Where a 6 mm signal cable leaves a servo motor's rear cover, this piece must seal it and keep it from chafing; the cable's pull is taken by a clamp inside. The cover's notch is open at the rim and runs 10 mm back from it, 11 mm wide at the outer skin, 40 mm from the motor's axis, and 14 mm wide at 35.2 mm, both at its closed end, with sides that open 1.5 degrees toward the rim, where a flat casting closes it with a round pad of 70.9 mm reaching 1.5 mm in. The cable stands square to the skin, 4.5 mm from the rim, and there is 20 mm of room above. It sees oil mist and 85 C, and 20,000 are made a year.

Rubber can seal a rough cast notch without machining, and NBR stands the oil, so the piece is moulded in one with its cable hole.

Its foot is a dovetail that follows the notch but is 0.45 mm larger on each side and at the closed end. Pushed in from the rim, it is squeezed on those three sides, and the wider inner end keeps it from being pulled out. The foot stops 35.7 mm from the axis, just clear of the round pad.

The hole is 5.5 mm for the 6 mm cable and over 13 mm long, so it grips the sheath along its whole length. Outside stands a block 22 x 10 mm and 9 high, which overlaps the notch by about 5 mm on both sides and supports the cable where it bends. Two shallow grooves divide it into three ribs.

The model, in FreeCAD:

```python
"""Encoder outlet. Origin on the cover's rim, on the motor's axis."""

import math
import FreeCAD as App
import Part
from FreeCAD import Vector

SIDE = 80
DRAFT = 1.5  # the notch's sides, opening toward the rim
BORE = 71
SIGNAL_AT = 4.5
GROMMET_W, GROMMET_H, GROMMET_L = 22, 9, 10
GROMMET_RIBS, GROMMET_GROOVE = 3, (0.8, 0.4)  # width and depth between the ribs
DOVETAIL = (11, 14)  # at the skin and inside
GROMMET_SQUEEZE, GROMMET_HOLE = 0.45, 5.5


def slope(length, angle):
    return length * math.tan(math.radians(angle))


COVER_ROOM = BORE / 2 - 0.3


def dovetail(z, low, high, more=0.0):
    """The notch for the encoder outlet, between two heights."""
    half = lambda y: more + (DOVETAIL[0] + (DOVETAIL[1] - DOVETAIL[0]) * (SIDE / 2 - y) / (SIDE / 2 - COVER_ROOM)) / 2
    points = [(-half(low), low), (half(low), low), (half(high), high), (-half(high), high)]
    return Part.makePolygon([Vector(x, y, z) for x, y in points + points[:1]])


def block(width, length, y, height):
    """A box along y from the given height, centred on the grommet."""
    return Part.makeBox(width, height, length, Vector(-width / 2, y, -GROMMET_L / 2 - length / 2))


def rounded_block(width, length, radius, y, height):
    """The same box with its four edges along y rounded."""
    box = block(width, length, y, height)
    return box.makeFillet(radius, [e for e in box.Edges if e.BoundBox.YLength > height / 2])


top = SIDE / 2
outlet = rounded_block(GROMMET_W, GROMMET_L, 2, top, GROMMET_H)
outlet = outlet.makeFillet(1.2, [e for e in outlet.Edges if e.CenterOfMass.y > top + GROMMET_H - 0.01])
for k in range(1, GROMMET_RIBS):
    y = top + GROMMET_H * k / GROMMET_RIBS - GROMMET_GROOVE[0] / 2
    core = rounded_block(GROMMET_W - 2 * GROMMET_GROOVE[1], GROMMET_L - 2 * GROMMET_GROOVE[1], 2 - GROMMET_GROOVE[1], y, GROMMET_GROOVE[0])
    outlet = outlet.cut(block(2 * GROMMET_W, 2 * GROMMET_L, y, GROMMET_GROOVE[0]).cut(core))
plug = Part.makeLoft([dovetail(z, BORE / 2 + 0.2, top, GROMMET_SQUEEZE + slope(GROMMET_L + z, DRAFT)) for z in (-GROMMET_L - GROMMET_SQUEEZE, 0)], True)  # squeezed in the notch
outlet = outlet.fuse(plug).removeSplitter()
outlet = outlet.cut(Part.makeCylinder(GROMMET_HOLE / 2, 3 * GROMMET_H, Vector(0, top - 1.5 * GROMMET_H, -SIGNAL_AT), Vector(0, 1, 0)))

result = outlet
Part.show(result)
```
